Datum: the shoulder that stands on the yoke, a crossbar that drives two gripper jaws.

- Links the yoke to an air piston above; stroke 45.4 mm.
- Yoke: a 12 mm centring bore, 4.5 deep, with a 0.5 mm chamfer. An M8 screw from below reaches 9 mm above the datum.
- Piston pack: starts 74.5 mm above the datum and is 16 mm high, with 12 mm bores. The lowest bore has a 0.6 mm chamfer. A cap and M8 screw close it, and the screw enters 13 mm.
- Guide bush of 16 mm bore, and a seal fitted before the rod. With the piston up, the wiper lip is 7.2 mm above the datum.
- 2.3 kN push, 2.1 kN pull, 37 N m bending at the yoke.
- 600 a year; 5 to 90 °C.

Bending governs here, not push or pull. At the yoke end, 37 N m on a section weakened by spanner flats and thread gives about 110 MPa, well within tempered 42CrMo4. A 16 mm rod is therefore enough, and a thicker one would take area from the piston.

It is turned from pre-tempered bar, then the running face is ground, hard-chromed and polished for the seal. The steel is 15.92 mm, and chrome brings it to about 15.96.

The upper end narrows to an 11.92 mm stem, exactly 16 mm long, so the cap clamps on metal and the pack's height is fixed. The lower spigot is 4 mm long and centres the yoke. Both steps have 0.5 mm root radii, which fit inside the neighbours' chamfers.

A 2 mm long taper below the stem opens the seal lips as the rod goes in. Two flats, 14 mm apart and 6 mm high, take a spanner and stop 1.2 mm short of the wiper.

CAD program (CadQuery, mm):

```python
"""Piston rod. z = 0 is the shoulder that stands on the yoke."""

import cadquery as cq

M8 = 8
PITCH = {M8: 1.25}
TAP_DRILL = {M8: 6.8}
TAP_ROOM = 3  # pitches of drilled hole under a blind thread
LEAD = 0.5  # lead-in chamfer
HEIGHT = 185
PIVOT_Z = 35
COVER_SEAT = 9
COVER_Z = HEIGHT - COVER_SEAT
SPIGOT_H = 7
STOP_H = 2
STROKE = 45.4
PISTON_H = 24
BORE_TOP = COVER_Z - SPIGOT_H
FLOOR_Z = BORE_TOP - STOP_H - PISTON_H - STROKE
WEB_Z = 8
WEB_T = 6
DAMPER_FITTED = 3.5
DISC_T = 3
STEM_D, STEM_PLAY = 12, 0.08
STEM_L = DISC_T + 2 * DAMPER_FITTED + WEB_T
PIN_HIGH = 27  # drive pins above the pivots at the closed stop
YOKE_H = 16
PILOT_D = 12
PILOT_L = 4
PILOT_PLAY = 0.04
ROD_D, ROD_PLAY, ROD_FLATS, ROD_FLATS_L = 16, 0.08, 14, 6  # the chrome takes up half of this play
ROD_LEAD, ROD_LEAD_L, ROD_THREAD, ROD_ROOT_R = 0.7, 2, 16, 0.5
ROD_L = FLOOR_Z + STROKE + WEB_Z - DAMPER_FITTED - DISC_T - (PIVOT_Z + PIN_HIGH + YOKE_H / 2)


def tapped_hole(body, face, size, depth):
    """A blind thread with the tap drill's hole under it."""
    body = body.faces(face).workplane().hole(size, depth)
    return body.faces(face).workplane().hole(TAP_DRILL[size], depth + TAP_ROOM * PITCH[size])


rod_r = (ROD_D - ROD_PLAY) / 2
stem_r = (STEM_D - STEM_PLAY) / 2
pilot_r = (PILOT_D - PILOT_PLAY) / 2

part = (
    cq.Workplane("XZ")
    .moveTo(0, -PILOT_L)
    .lineTo(pilot_r, -PILOT_L)
    .lineTo(pilot_r, -ROD_ROOT_R)
    .tangentArcPoint((ROD_ROOT_R, ROD_ROOT_R))
    .lineTo(rod_r, 0)
    .lineTo(rod_r, ROD_L - ROD_LEAD_L)
    .lineTo(ROD_D / 2 - ROD_LEAD, ROD_L)
    .lineTo(stem_r + ROD_ROOT_R, ROD_L)
    .tangentArcPoint((-ROD_ROOT_R, ROD_ROOT_R))
    .lineTo(stem_r, ROD_L + STEM_L)
    .lineTo(0, ROD_L + STEM_L)
    .close()
    .revolve(360, (0, 0), (0, 1))
    .faces("<Z or >Z")
    .edges()
    .chamfer(LEAD)
)
for end in ("<Z", ">Z"):
    part = tapped_hole(part, end, M8, ROD_THREAD)

flats = (
    cq.Workplane("XY")
    .rarray(ROD_FLATS + ROD_D, 1, 2, 1)
    .rect(ROD_D, ROD_D)
    .extrude(ROD_FLATS_L)
)

result = part.cut(flats)
```
